Needed: the outer skin over the top of a serving robot's arch, including both bends; 200 a year. Origin: centre of the arch, at the seams where the front and rear covers end; x forward, z up.

- Those covers' outer faces lie at x ±270. Their middle face is 182 wide, with 19° facets beside it. At the inner edge they are 306 wide.
- Bends are centred at x ±188, z 0. Frame tubes at y ±64 to ±84 reach radius 70 there.
- The inner liner's visible face has radius 47.5 and runs straight between the bends. Four screws through it, at x ±150, y ±48, hold the skin by bosses bonded inside.
- The screen stands on the front bend, tilted 45°. Two 24 mm spacers carry it from the frame at y ±24; cables pass beside them. Its neck covers the gap and stands 0.3 off the skin. Inside the neck, a separate collar 8 high, bonded to the skin round the way for spacers and cables, keeps spills out.
- Emergency stop button at x 180, on top: 22.3 hole, key notch 3.2 wide, 24.1 over hole and notch.

People slap that button, and drinks get spilt on top.

A large, thin, doubly curved shell at 200 a year calls for vacuum forming. I use ABS with a 2.5 mm wall, painted.

The outside radius is 82 mm, which continues the neighbours' faces and clears the frame tubes by 82 − 2.5 − 70 = 9.5 mm. The sides lean 3° so that the shell leaves its tool, and folds between facets are rounded 5 mm outside. The arch's opening is cut from both rims at radius 47.5, leaving a band 34.5 mm deep.

The screen must not hang on plastic. A window in the front bend, 33 × 80 mm seen from above, lets both spacers through to the frame: they reach y ±36, the window ±40. Cables use the same window, and the neck hides it. A spill can creep under the neck, so the collar must be bedded in sealant all round the window.

The button's hole and its notch, which keeps the button from turning, are routed with the window after forming. Vacuum forming itself leaves a closed shell.

The button needs a flat seat. Its 36 mm head reaches x 198, but the bend begins at x 188: on the plain bend the skin would fall 82 − √(82² − 10²) = 0.6 mm away under the head's front edge, and the 0.5 mm sealing washer wouldn't bear there. So the tool has a flat round the hole, 40 mm square and level with the top. It runs on to x 200, 2 mm past the head, and ends there in a step of 82 − √(82² − 12²) = 0.9 mm. Inside, the flat is 35 mm square and seats the button's nut.

The model, in build123d:

```python
"""Roof cover."""

from math import radians, tan
from build123d import *

SKIN_T, SKIN_DRAFT, SKIN_R = 2.5, 3, 5  # formed ABS: wall, draft, outside radius
SKIN_LEAN = tan(radians(SKIN_DRAFT))
BUTTON_HOLE, BUTTON_KEY = 22.3, (3.2, 24.1)  # IEC 60947-5-1 panel hole; its key notch: width, and size over hole and notch
HALF_L = 270
HALF_W = 179
FACET = 19
SLOPE = tan(radians(FACET))
ARCH_HALF = 153
ARCH_FACE = 91
ARCH_R, OPENING_R = 82, 47.5
BEND_X = HALF_L - ARCH_R
ROOF_WINDOW = (249, 33, 80, 7)
STOP_X = 180
STOP_SEAT = 40  # flat under the stop button, which overhangs the front bend


def level(z):
    return Plane.XY.offset(z)


def along(y):
    """The plane at y; its coordinates are x and z, and it faces -Y."""
    return Plane.XZ.offset(-y)


def outline(corners):
    """A polygon; a corner's third number is its radius."""
    with BuildSketch() as sketch:
        turning = sum(a[0] * b[1] - a[1] * b[0] for a, b in zip(corners, [*corners[1:], corners[0]]))
        Polygon(*[c[:2] for c in corners][::1 if turning > 0 else -1], align=None)
        for corner in corners:
            if len(corner) > 2:
                fillet(sketch.vertices().sort_by_distance((*corner[:2], 0))[0], corner[2])
    return sketch.sketch


def holes(plane, spots, d, depth=4):
    """Holes that reach depth to both sides of the plane."""
    with Locations(*[plane.location * Pos(*spot) for spot in spots]):
        Cylinder(d / 2, 2 * depth, mode=Mode.SUBTRACT)


def windows(plane, spots, length, width, radius, depth=4):
    with BuildSketch(plane) as sketch:
        with Locations(*spots):
            RectangleRounded(length, width, radius)
    extrude(sketch.sketch, depth, both=True, mode=Mode.SUBTRACT)


def arch_section(inset=0, sunk=0):
    """The faceted section of the arch, outward from the centre of its bends (x) and across (y). inset: inside the skin; sunk: lowers the top, not used here."""
    lean, top = SKIN_LEAN, ARCH_R - sunk - inset
    crease = ARCH_FACE - inset * tan(radians(FACET / 2))
    root = ARCH_HALF - inset + OPENING_R * lean
    shoulder = (top - (root - crease) * SLOPE) / (1 - lean * SLOPE)
    half = [(top, crease, SKIN_R - inset), (shoulder, root - shoulder * lean, SKIN_R - inset), (0, root)]
    return outline(half + [(c[0], -c[1], *c[2:]) for c in half[::-1]])


def roof_body(inset=0):
    """The roof with both bends as a solid; z = 0 is the centre of the bends."""
    with BuildPart() as body:
        extrude(Plane((0, 0, 0), (0, 0, 1), (1, 0, 0)) * arch_section(inset), BEND_X)
        revolve(Pos(BEND_X, 0, 0) * arch_section(inset), Axis((BEND_X, 0, 0), (0, -1, 0)), 90)
        mirror(about=Plane.YZ)
        with BuildSketch(level(ARCH_R - inset)):  # the stop button's seat runs on level over the bend
            with Locations((STOP_X, 0)):
                RectangleRounded(STOP_SEAT - 2 * inset, STOP_SEAT - 2 * inset, SKIN_R - inset)
        extrude(amount=-2 * SKIN_T)
    return body.part


with BuildPart() as roof:
    add(roof_body())
    add(roof_body(SKIN_T), mode=Mode.SUBTRACT)
    with BuildSketch(along(0)):
        SlotCenterToCenter(2 * BEND_X, 2 * OPENING_R)
    extrude(amount=HALF_W, both=True, mode=Mode.SUBTRACT)
    windows(level(0), [(ROOF_WINDOW[0], 0)], *ROOF_WINDOW[1:], depth=ARCH_R)  # under the neck
    holes(level(ARCH_R), [(STOP_X, 0)], BUTTON_HOLE)
    key = BUTTON_KEY[1] - BUTTON_HOLE / 2
    windows(level(ARCH_R), [(STOP_X - key / 2, 0)], key, BUTTON_KEY[0], 1.5)

result = roof.part
```
